- Links three pieces of a gripper's presser, so that an air cylinder drives its two blades down onto a paper stack.
- Datum: the centre of a linear guide's carriage, on its front face; up and forward are positive.
- Carriage: four M3 threads, 4 deep, at (±10, ±10).
- Rod block, on the front, centred 65 below: four holes for M4 at ±8 across and ±5 in height. The cylinder's axis is 19 in front of the carriage's face.
- Presser, a 3 mm sheet whose front is flush with the carriage's face, centred 125 below: four M3 threads at ±10 across and ±12 in height.
- The cylinder pushes with 120 N. The stack pushes back about 55 in front of the carriage's face.
- Dry, dusty hall; the moving mass counts in the gripper's payload.
- 200 a year.

All three neighbours have parallel faces, two behind and one in front, so a flat strip is enough: 34 wide, 199 long and 5 thick.

The stack's push acts 52.5 in front of the strip's middle and bends it with 120 × 0.0525 = 6.3 Nm. At the presser's upper screws 27 of width is left, which gives about 56 MPa. Aluminium 6061-T6 bears several times that and weighs a third of steel.

The thickness suits the screws too. An M3 x 8 passes the 5 mm and still fills the presser's 3 mm of thread. The rod block's M4 screws thread into the plate itself, so no nuts are needed behind it.

The outline is laser-cut, with a slot 8 wide from the top edge and two spare holes above the carriage. The holes are smaller than the sheet is thick, so they are drilled and tapped in a jig. Then the plate is tumbled and left bare.

The model, in FreeCAD:

```python
"""Slide plate: x across, y up, z forward. Its back lies on z = 0, and the carriage's centre is at y = -477, not at the origin."""

import math
import FreeCAD as App
import Part
from FreeCAD import Vector

CLEAR = {3: 3.4, 4: 4.5, 5: 5.5, 6: 6.6, 8: 9, 10: 11, 12: 13.5, 16: 18.5}


def grid(us, vs, about=(0, 0)):
    return [(about[0] + u, about[1] + v) for u in us for v in vs]


def square(u, v, about=(0, 0)):
    return grid((-u, u), (-v, v), about)


CARRIAGE_Z = -477
SLIDE_SHEET = 5
CARRIAGE_SCREWS, SPARE_HOLES = square(10, 10, (0, CARRIAGE_Z)), grid((-10, 10), (CARRIAGE_Z + 30,))
BLOCK_Z = -542
BLOCK_SCREWS, PRESSER_SCREWS = square(8, 5, (0, BLOCK_Z)), square(10, 12, (0, -602))


def outline(corners):
    """A face inside corners (u, v, radius)."""
    spots, arcs = [Vector(u, v, 0) for u, v, r in corners], []
    for k, p in enumerate(spots):
        a, b = (spots[k - 1] - p).normalize(), (spots[(k + 1) % len(spots)] - p).normalize()
        r, half = corners[k][2], a.getAngle(b) / 2
        middle = p + (a + b).normalize() * (r / math.sin(half) - r)
        arcs.append((p + a * (r / math.tan(half)), middle, p + b * (r / math.tan(half))))
    edges = []
    for k, (start, middle, end) in enumerate(arcs):
        edges.append(Part.LineSegment(arcs[k - 1][2], start).toShape())
        edges.append(Part.Arc(start, middle, end).toShape())
    return Part.Face(Part.Wire(edges))


def drilled(d, depth, spots):
    return [Part.makeCylinder(d / 2, depth, Vector(u, v, 0)) for u, v in spots]


SLIDE_PLATE = [(-17, -621, 2), (17, -621, 2), (17, -422, 2), (4, -422, 2), (4, -524, 3), (-4, -524, 3), (-4, -422, 2), (-17, -422, 2)]
SLIDE_PLATE_CUTS = drilled(CLEAR[3], SLIDE_SHEET, CARRIAGE_SCREWS + PRESSER_SCREWS + SPARE_HOLES) + drilled(4, SLIDE_SHEET, BLOCK_SCREWS)

plate = outline(SLIDE_PLATE).extrude(Vector(0, 0, SLIDE_SHEET))
plate = plate.cut(SLIDE_PLATE_CUTS)

result = plate
Part.show(result)
```
